Two of these pins hinge the lift-off cover of a water bath: 6,000 a year for 3,000 baths.

Each pin is fixed in an upright ear of the cover's hinge leaf, 1.5 mm stainless sheet, and points outward. The ear can have a hole of any shape, and there is free space on its inner side. Measured outward from the ear's outer face, a fixed plastic lug runs from 1.5 to 15 mm. Its bore is 5.4 mm at the near end and widens slightly outward. A throat 3.4 mm wide and 0.7 to 0.9 mm high opens the bore upwards along its whole length, into a wide V.

The cover turns from 0 to 90°. Near 65° the pin must lift straight out through the throat. Shut or fully open, it must not come out. The pin must keep its angle to the ear.

Allow for 23 N on one pin. With the cover against its open stop, a 5 N pull on the handle, 150 mm from the pins, levers on a lip 21 mm from them: 5 × 150 / 21 = 36 N. With the pull itself and the cover's weight of 4.5 N, that makes about 45 N on the two pins. The hinge stands in steam and drips.

Here a pin has to turn in a round bore yet leave through a narrower slot, at one angle only. Two flats do that. The pin is 5 mm across, for 0.4 mm play in the bore, and 3 mm over the flats, for 0.4 mm in the throat. Turned 6° from the throat, its half width is 2.5 × sin(36.9° + 6°) = 1.7 mm, which fills half the throat. Beyond that it no longer lifts straight out. As the throat is so short, the pin can still be worked out aslant up to about 17°. Fully open, at 25° from the throat, that would take 3 / cos 25° + 0.7 × tan 25° = 3.6 mm, so there it is captive, and shut as well.

The flats run 14.5 mm: through the ear, then 13 mm beyond it, so 11.5 mm lies in the lug. A matching hole in the ear sets their angle. The last 5 mm stays round. Its shoulders stop against the ear's inner face, and it is tack welded there.

I saw the pin from bright 304 rod, which resists the steam, and mill both flats in one set-up to keep them parallel. No turning is needed, as the head is the rod's own diameter.

With 23 N at mid-lug, bending is about 23 × 7 / 6 = 27 MPa, which is low.

The model, in OpenSCAD:

```openscad
// Pivot pin. z = 0 is the ear's inner face, 1.5 mm inside its outer face, and +z points outward.

$fn = 96;

PIN_D = 5;
PIN_FLATS = 3;
PIN_L = 13;
PIN_HEAD = 5;
LEAF_T = 1.5;
eps = 0.01;

module pin_section(play) {
    intersection() {
        circle(d = PIN_D + play);
        square([2 * PIN_D, PIN_FLATS + play], center = true);
    }
}

// Its round head is tack welded inside the leaf's ear
module pin() {
    translate([0, 0, -eps])
        linear_extrude(LEAF_T + PIN_L + eps)
            pin_section(0);
    translate([0, 0, -PIN_HEAD])
        cylinder(d = PIN_D, h = PIN_HEAD);
}

pin();
```
